We need the upper cover of a palm-sized quadcopter's body. Take z from the body's seam, y toward the nose. It stands on a frame at z 5, whose outline is 54 mm wide and runs from y -59 to 60. Four 1.7 mm screws come up through the belly at (±20.6, ±38); the belly's bosses end at z 0, the frame has 4 mm holes there, and each screw can bite 3.8 mm. A separate top panel, 39.1 mm wide and 1 mm thick, reaches from y -53.5 to the nose and lies flush, its crown at z 15. Its own bosses end at z 10 at (±13, ±30) and take 1.4 × 4 mm screws from below, which must bite 3 mm. Two light panes a side, 7.3 mm long, show at x 23.4 to 26, centred on y 1 and -9.5. Propeller tips pass over the corners at about z 14. Loads are a hand's grip and crashes.

The cover is seen from all sides and must survive knocks, so it is ABS, moulded with 1 mm walls and then painted. A short skirt rises to z 8.5. From there a bevel leans inward to the panel's edge, which keeps the corners below the propeller tips.

The panel drops into a rebate with 0.1 mm round it and rests on a ledge about 1.6 mm wide. The ledge alone would leave the panel's screws without a seat. Two straps therefore cross the opening at y ±30. They are 1 mm thick with their tops at z 10, so a 4 mm screw keeps its 3 mm of bite.

Four bosses, 3.8 mm across, reach down through the frame and land on the belly's bosses at z 0. The body screws thus clamp plastic on plastic and do not bend the skirt. The pane openings are 7.5 mm long, 0.1 mm clear at each end.

The model, in CadQuery:

```python
"""Canopy."""

import math
import cadquery as cq

WALL = 1
DRAFT, RIB_DRAFT = 1, 0.6
PLAY = 0.1
BIG_PILOT = 1.35
SMALL_CLEAR = 1.6
BIG_BOSS = 3.8
BODY_PLAN = (27.2, 60.6, 25, 102, -25, 98, -59.3, 64)
RIDGE_PLAN = (17.6, 60.4, 32, 72, -25, 76, -52.8, 44)
PANEL_PLAN = (19.6, 60.6, 34, 300, -27, 76, -53.6, 51)
NOSE_CORNER, TAIL_CORNER = 1, 3
FRAME_TOP, BEVEL_FOOT, RIDGE_TOP, CROWN = 5, 8.5, 14.5, 15  # heights
CROWN_RADIUS, NOSE_SLOPE_FROM, NOSE_SLOPE_RADIUS, TAIL_SLOPE_FROM, TAIL_SLOPE_RADIUS = 130, 33, 120, -25, 450
REBATE = 1.6
PANE_X = (23.3, 26.1)
PANE_Y = (1, -9.5)
PANE_LENGTH = 7.5
STRAP_Y, STRAP_WIDTH, STRAP_TOP, STRAP_HOLLOW, PANEL_SCREW_X = 30, 4.6, 10, 19.2, 13
BODY_SCREW_X, BODY_SCREW_Y = 20.6, 38
BODY_SCREWS = [(sx * BODY_SCREW_X, sy * BODY_SCREW_Y) for sy in (1, -1) for sx in (-1, 1)]
PANEL_SCREWS = [(sx * PANEL_SCREW_X, sy * STRAP_Y) for sy in (1, -1) for sx in (-1, 1)]


def tan(angle):
    return math.tan(math.radians(angle))


def pilot_hole(diameter, mouth, floor, draft=0):
    """A blind hole for a thread-forming screw, with a lead-in."""
    lead, end = math.copysign(0.2, floor - mouth), diameter / 2 - abs(floor - mouth) * tan(draft)
    return (
        cq.Workplane("XZ")
        .polyline([
            (0, mouth - lead),
            (diameter / 2 + 0.2, mouth - lead),
            (diameter / 2 + 0.2, mouth),
            (diameter / 2, mouth + lead),
            (end, floor),
            (0, floor),
        ])
        .close()
        .revolve(360, (0, 0, 0), (0, 1, 0))
    )


def ruled(*levels):
    """A ruled loft through (sketch, height) levels."""
    sketches = [sketch.moved(cq.Location(cq.Vector(0, 0, z))) for sketch, z in levels]
    return cq.Workplane("XY").placeSketch(*sketches).loft(ruled=True)


def plan(sizes, inset=0, nose_out=0):
    """An outline of the body seen from above: flat nose, bowed flanks, round tail."""
    half, nose, front_from, front_radius, rear_from, rear_radius, tail, tail_radius = sizes
    half, nose, tail = half - inset, nose - inset + nose_out, tail + inset
    front_radius, rear_radius, tail_radius = front_radius - inset, rear_radius - inset, tail_radius - inset
    nose_x = half - front_radius + math.sqrt(front_radius ** 2 - (nose - front_from) ** 2)
    flank, stern = cq.Vector(half - rear_radius, rear_from), cq.Vector(0, tail + tail_radius)
    gap = (stern - flank).Length
    along = (rear_radius ** 2 - tail_radius ** 2 + gap ** 2) / (2 * gap)
    way = (stern - flank).normalized()
    corner = flank + way * along + cq.Vector(way.y, -way.x) * math.sqrt(rear_radius ** 2 - along ** 2)
    outline = (
        cq.Workplane("XY")
        .moveTo(nose_x, nose)
        .lineTo(-nose_x, nose)
        .radiusArc((-half, front_from), -front_radius)
        .lineTo(-half, rear_from)
        .radiusArc((-corner.x, corner.y), -rear_radius)
        .threePointArc((0, tail), (corner.x, corner.y))
        .radiusArc((half, rear_from), -rear_radius)
        .lineTo(half, front_from)
        .radiusArc((nose_x, nose), -front_radius)
        .close()
    )
    return (
        cq.Sketch()
        .face(outline.val())
        .vertices("<Y").fillet(TAIL_CORNER)
        .reset()
        .vertices(">Y").fillet(NOSE_CORNER)
        .reset()
    )


def roof(depth=0):
    """All that lies under the crowned top of the body, lowered by depth."""
    half, run = 30, 34
    top = CROWN - depth
    fall = lambda radius, reach: radius - math.sqrt(radius ** 2 - reach ** 2)
    start = (TAIL_SLOPE_FROM - run, top - fall(TAIL_SLOPE_RADIUS, run))
    spine = (
        cq.Workplane("YZ")
        .moveTo(*start)
        .radiusArc((TAIL_SLOPE_FROM, top), TAIL_SLOPE_RADIUS)
        .lineTo(NOSE_SLOPE_FROM, top)
        .radiusArc((NOSE_SLOPE_FROM + run, top - fall(NOSE_SLOPE_RADIUS, run)), NOSE_SLOPE_RADIUS)
        .wire()
    )
    across = cq.Plane(
        origin=(0, *start),
        xDir=(-1, 0, 0),
        normal=(0, TAIL_SLOPE_RADIUS - fall(TAIL_SLOPE_RADIUS, run), run),
    )
    edge = -fall(CROWN_RADIUS, half)
    return (
        cq.Workplane(across)
        .moveTo(-half, edge)
        .threePointArc((0, 0), (half, edge))
        .lineTo(half, -CROWN)
        .lineTo(-half, -CROWN)
        .close()
        .sweep(spine, transition="transformed")
    )


def canopy_skin(inset=0):
    """Skirt and bevel of the canopy; with an inset, the room in it."""
    sink, foot = inset * 0.55, FRAME_TOP - bool(inset)
    lean = (BEVEL_FOOT - FRAME_TOP) * tan(1.5 * DRAFT)
    return ruled((plan(BODY_PLAN, inset - lean), foot), (plan(BODY_PLAN, inset), BEVEL_FOOT - sink), (plan(RIDGE_PLAN, inset), RIDGE_TOP - sink))


frame = cq.Workplane("XY", origin=(0, 0, FRAME_TOP))

pocket = (
    frame.placeSketch(plan(PANEL_PLAN, -PLAY / 2, nose_out=2))
    .extrude(CROWN + 1 - FRAME_TOP)
    .cut(roof(WALL))
)
room = canopy_skin(WALL).intersect(roof(2 * WALL))

# straps for the panel, and bosses for the body screws
straps = (
    cq.Workplane("XY", origin=(0, 0, CROWN))
    .workplane(invert=True)
    .rarray(1, 2 * STRAP_Y, 1, 2)
    .rect(60, STRAP_WIDTH)
    .extrude(CROWN - (STRAP_TOP - WALL), taper=DRAFT)
)
bosses = (
    cq.Workplane("XY", origin=(0, 0, CROWN))
    .workplane(invert=True)
    .pushPoints(BODY_SCREWS)
    .circle(BIG_BOSS / 2 + (CROWN - FRAME_TOP) * tan(DRAFT))
    .extrude(CROWN - FRAME_TOP, taper=DRAFT)
)
hollows = (
    cq.Workplane("XY", origin=(0, 0, STRAP_TOP - WALL))
    .rarray(STRAP_HOLLOW + 30, 2 * STRAP_Y, 2, 2)
    .rect(30 - STRAP_HOLLOW, STRAP_WIDTH - 2 * (WALL + 0.1))
    .extrude(CROWN - (STRAP_TOP - WALL), taper=DRAFT)
)
boss_ends = (
    frame.workplane(invert=True)
    .pushPoints(BODY_SCREWS)
    .circle(BIG_BOSS / 2)
    .extrude(FRAME_TOP, taper=DRAFT)
)
inner = straps.union(bosses).intersect(canopy_skin(WALL / 2)).cut(hollows).union(boss_ends)

panes = (
    frame.pushPoints([(side * sum(PANE_X) / 2, y) for side in (1, -1) for y in PANE_Y])
    .rect(PANE_X[1] - PANE_X[0], PANE_LENGTH)
    .extrude(CROWN - FRAME_TOP)
)
canopy_window = (
    frame.placeSketch(plan(PANEL_PLAN, REBATE, nose_out=-0.4))
    .extrude(CROWN + 1 - FRAME_TOP)
    .cut(cq.Workplane("XY").rarray(1, 2 * STRAP_Y, 1, 2).rect(60, 2 * STRAP_WIDTH).extrude(STRAP_TOP))
)
panel_holes = frame.pushPoints(PANEL_SCREWS).circle(SMALL_CLEAR / 2).extrude(STRAP_TOP + 1 - FRAME_TOP)
pilot = pilot_hole(BIG_PILOT, 0, BEVEL_FOOT + 1, RIB_DRAFT).val()
body_holes = cq.Workplane("XY").pushPoints(BODY_SCREWS).eachpoint(lambda loc: pilot.moved(loc))

result = (
    canopy_skin()
    .cut(room)
    .union(inner)
    .cut(panes)
    .cut(pocket)
    .cut(canopy_window)
    .cut(panel_holes)
    .cut(body_holes)
)
```
